Three units must sit together under the front cover of a mobile robot, on one carrier that is reached from above only. They are a 0.85 kg computer with a foot of 112 x 126 mm and M4 holes at 100 x 116 mm, a 0.2 kg safety relay of 114 x 45 mm with two M4 holes 104 mm apart, and a circuit board of 110 x 120 mm with M3 holes at 100 x 110 mm. The frame offers four M5 points, at 30 mm to each side of the carrier's centre along the robot and 146 mm across it. Spacers hold the carrier 20 mm above them. The room is 150 mm along the robot and 500 mm across. The robot is used indoors, and 300 are built a year.

With only 150 mm along the robot, the units stand in a row across it. The computer is centred 72 mm to one side, and the board 68 mm and the relay 190 mm to the other. The four fixing holes at 146 mm then fall just beyond the computer and in the gap between board and relay, so a key reaches every screw with all units in place.

The plate is 130 x 440 mm with 15 mm corners, laser-cut flat from 3 mm 5052-H32. Nobody can hold a nut underneath, so the holes for the units are seats for pressed-in fasteners: 5.4 mm for M4 nuts and 4.2 mm for the board's M3 standoffs. This alloy is soft enough for them to bite. The nuts and screw tips need only a few of the 20 mm below. The four frame holes are 5.5 mm, which leaves some play to line up with the frame.

The model, in CadQuery:

```python
"""Electronics plate."""

import cadquery as cq

CLEAR = {3: 3.4, 4: 4.5, 5: 5.5, 6: 6.6, 8: 9.0, 12: 13.0}  # ISO 273 clearance holes
CLINCH = {3: (4.2, 6.3, 1.5), 4: (5.4, 7.9, 2)}  # self-clinching nuts: hole, body, height
STAY_Y = 146
STAY_PITCH = 60
PANEL = (130, 440)
PANEL_T = 3
COMPUTER_Y = -72
COMPUTER_HOLES = (100, 116)
RELAY_Y = 190
RELAY_HOLES = 104
BOARD = (110, 120)
BOARD_Y = 68
BOARD_INSET = 5

result = (
    cq.Workplane("XY")
    .box(*PANEL, PANEL_T, centered=(True, True, False))
    .edges("|Z")
    .fillet(15)
    .faces(">Z")
    .workplane(origin=(0, 0, PANEL_T))
    .rarray(STAY_PITCH, 2 * STAY_Y, 2, 2)
    .hole(CLEAR[5])
    .faces(">Z")
    .workplane(origin=(0, COMPUTER_Y, PANEL_T))
    .rarray(*COMPUTER_HOLES, 2, 2)
    .hole(CLINCH[4][0])
    .faces(">Z")
    .workplane(origin=(0, RELAY_Y, PANEL_T))
    .pushPoints([(-RELAY_HOLES / 2, 0), (RELAY_HOLES / 2, 0)])
    .hole(CLINCH[4][0])
    .faces(">Z")
    .workplane(origin=(0, BOARD_Y, PANEL_T))
    .rarray(BOARD[0] - 2 * BOARD_INSET, BOARD[1] - 2 * BOARD_INSET, 2, 2)
    .hole(CLINCH[3][0])
)
```
